- Supports a worm gearbox that stands in a window of a carriage's base plate, its underside level with the plate's.
- Datum: gearbox output axis over the rail's centre line; y along the rail, x across it.
- Gearbox: x -92 to -39, y ±60. Window: x -95 to -36, y ±63.
- Screws come down through the 25 mm plate, M6, at x -91, y ±74.
- Load: gearbox and motor weigh about 75 N. At peak torque of 150 N m the box, which the guard centres on the output axis, also bears down on one end, 60 from that axis, with up to 2,500 N.
- Below lies a rail, 23.8 under the plate, which must never be touched.
- The gearbox's other side is held by a guard.
- Yearly need: 25.

A flat bar across the window does this job, screwed up against the plate's underside. I mill it from 6061, 168 x 49 x 12.7, so it overlaps the window by 21 at each end and leaves 11 mm above the rail.

Across the gearbox it reaches from x -101 to -52. It bears under 40 of the box's 53 mm, and the guard holds the rest.

The peak load of 2,500 N acts 14 mm from the nearer screw line, 35 N m, and gives about 30 MPa in the section beside the hole. The screws work harder: they sit 10 from the bar's edge and the load some 19 inboard, so prying raises one to about 7,250 N. An M6 tightened with 10 N m clamps with about 8,300 N and carries that within its preload.

Both holes are threaded right through, since the screws come from above and a nut below would be out of reach. Corners are rounded by 6.

CAD program (build123d, mm):

```python
"""Cradle. The origin lies on the gearbox's output axis over the rail's centre line, 60 above the bar's top.
x runs along the rail (the brief's y), y up and z across the rail (the brief's x)."""

from build123d import *

Y = Vector(0, 1, 0)
SIDES = (-1, 1)
UP = (Align.CENTER, Align.CENTER, Align.MIN)
CUT = Mode.SUBTRACT


def spots(way, points):
    """Places on a joint face whose z points the way that the screw heads face."""
    return [Location(Plane(p, z_dir=way)) for p in points]


GEAR_HALF = 60
CRADLE_L, CRADLE_FROM, CRADLE_TO, CRADLE_T = 168, -101, -52, 12.7
CRADLE_SCREWS = spots(Y, [(s * 74, -GEAR_HALF, -91) for s in SIDES])


def rod(d, z0, z1, places=(Location(),), mode=Mode.ADD):
    with Locations(*[p * Pos(0, 0, min(z0, z1)) for p in places]):
        Cylinder(d / 2, abs(z1 - z0), align=UP, mode=mode)


def hole(d, z0, z1, places=(Location(),)):
    rod(d, z0, z1, places, CUT)


def slab(plane, x0, x1, y0, y1, r, z0, z1, mode=Mode.ADD):
    """A rectangle with round corners on a plane, from z0 to z1 along its normal."""
    with BuildSketch(plane.offset(min(z0, z1))) as outline:
        with Locations(((x0 + x1) / 2, (y0 + y1) / 2)):
            RectangleRounded(abs(x1 - x0), abs(y1 - y0), r)
    extrude(outline.sketch, amount=abs(z1 - z0), dir=plane.z_dir, mode=mode)


with BuildPart() as cradle:
    slab(Plane.XZ, -CRADLE_L / 2, CRADLE_L / 2, CRADLE_FROM, CRADLE_TO, 6, GEAR_HALF, GEAR_HALF + CRADLE_T)
    hole(6, -CRADLE_T, 0, CRADLE_SCREWS)

result = cradle.part
```
